- Moving plate at the bottom of a delta robot. Six rods hold it level, and it carries the wrist.
- Rods: three pairs, 120° apart. Ball centres lie 55 mm out from the centre and 50 mm to each side of the pair's axis. Each ball stands 20 mm off its seat, on an M6 stud 14 mm long that points sideways, level with the plate's mid-plane.
- Wrist: spigot 42 mm across in the centre, flange 68 mm on top, six M4 screws on a 58 mm circle, 35° either side of each pair's axis.
- Load: a 2 kg pack, 145 mm off the centre and about 160 mm below, at up to 20 m/s² in any direction.
- Every gram here is accelerated at every pick.
- The rods swing close past the plate.
- 12 a year.

The ball positions almost draw this part. With seats 20 mm inside balls that are 100 mm apart, each pair needs a lug 60 mm wide. Three such lugs meet round the wrist, and all else is left away so that the rods can swing.

Thickness comes from the studs. They screw into the plate's edge, and 12 mm leaves 3 mm of metal above and below an M6 thread. The lugs end 66 mm out, 11 mm beyond the studs' axes.

In aluminium 6061 the plate weighs about 0.3 kg; steel would be nearly three times that, on every move.

The outline is laser-cut, with 10 mm radii where the lugs meet. The 42 mm seat is then milled, because it centres the wrist. The six edge holes are drilled and tapped square to the lugs' sides, since they set where the balls sit.

Without these six holes and the wrist's six, neither rods nor wrist could be fastened to the plate. The six M6 holes are tapped 17 mm deep into the lugs' sides at mid-thickness, 55 mm out, so that a 14 mm stud seats 3 mm before its thread ends. The six M4 holes are tapped through on the 58 mm circle, 35° either side of each lug's axis.

The part in FreeCAD (millimetres):

```python
"""Robot platform. Its underside lies on z = 0, its mid-plane on z = 6, and the wrist's flange on z = 12."""

import math
import FreeCAD as App
import Part
from FreeCAD import Vector

Y, Z = Vector(0, 1, 0), Vector(0, 0, 1)
SIDES = (-1, 1)
PITCH = {3: 0.5, 4: 0.7, 5: 0.8, 6: 1, 8: 1.25, 10: 1.5, 12: 1.75, 14: 2, 16: 2, 20: 2.5}
THICK_PLATE = 12
THIRDS = [App.Rotation(Z, turn) for turn in (0, 120, 240)]
WRIST_R = 55
ROD_SPACING = 100
BALL_OUT = 20
WRIST_SEAT = 42
WRIST_SCREWS = 58


def tap(mouth, way, d, depth):
    """A tapped hole from mouth into the work, against way, with its deeper core hole."""
    pitch = PITCH[d]
    core, floor = round(d - pitch + 0.01, 1), depth + 2 * pitch
    thread = Part.makeCylinder(d / 2, depth, mouth, -way)
    drill = Part.makeCylinder(core / 2, floor - depth, mouth - way * depth, -way)
    tip = Part.makeCone(core / 2, 0, 0.3 * core, mouth - way * floor, -way)
    return thread.multiFuse([drill, tip]).removeSplitter()


half = ROD_SPACING / 2 - BALL_OUT
lug = [Vector(WRIST_R + 11, -half, 0), Vector(WRIST_R + 11, half, 0), Vector(half / math.tan(math.pi / 3), half, 0)]
points = [third.multVec(p) for third in THIRDS for p in lug]
piece = Part.Face(Part.makePolygon(points + points[:1])).extrude(Z * THICK_PLATE)

# The lugs' outer corners, then the inner corners between the lugs
for radius, outer in ((3, True), (10, False)):
    corners = []
    for e in piece.Edges:
        c = e.CenterOfMass
        if abs(c.z - THICK_PLATE / 2) < 0.01 and (math.hypot(c.x, c.y) > WRIST_R) == outer:
            corners.append(e)
    piece = piece.makeFillet(radius, corners)

holes = [Part.makeCylinder(WRIST_SEAT / 2, THICK_PLATE + 2, Vector(0, 0, -1))]
for third in THIRDS:
    for s in SIDES:
        # for a rod's ball stud
        mouth = third.multVec(Vector(WRIST_R, s * half, THICK_PLATE / 2))
        holes.append(tap(mouth, third.multVec(Y * s), 6, 17))
        # for a wrist screw, right through
        screw = (third * App.Rotation(Z, s * 35)).multVec(Vector(WRIST_SCREWS / 2, 0, -1))
        holes.append(Part.makeCylinder(4 / 2, THICK_PLATE + 2, screw))

for hole in holes:
    piece = piece.cut(hole)

result = piece.removeSplitter()
Part.show(result)
```
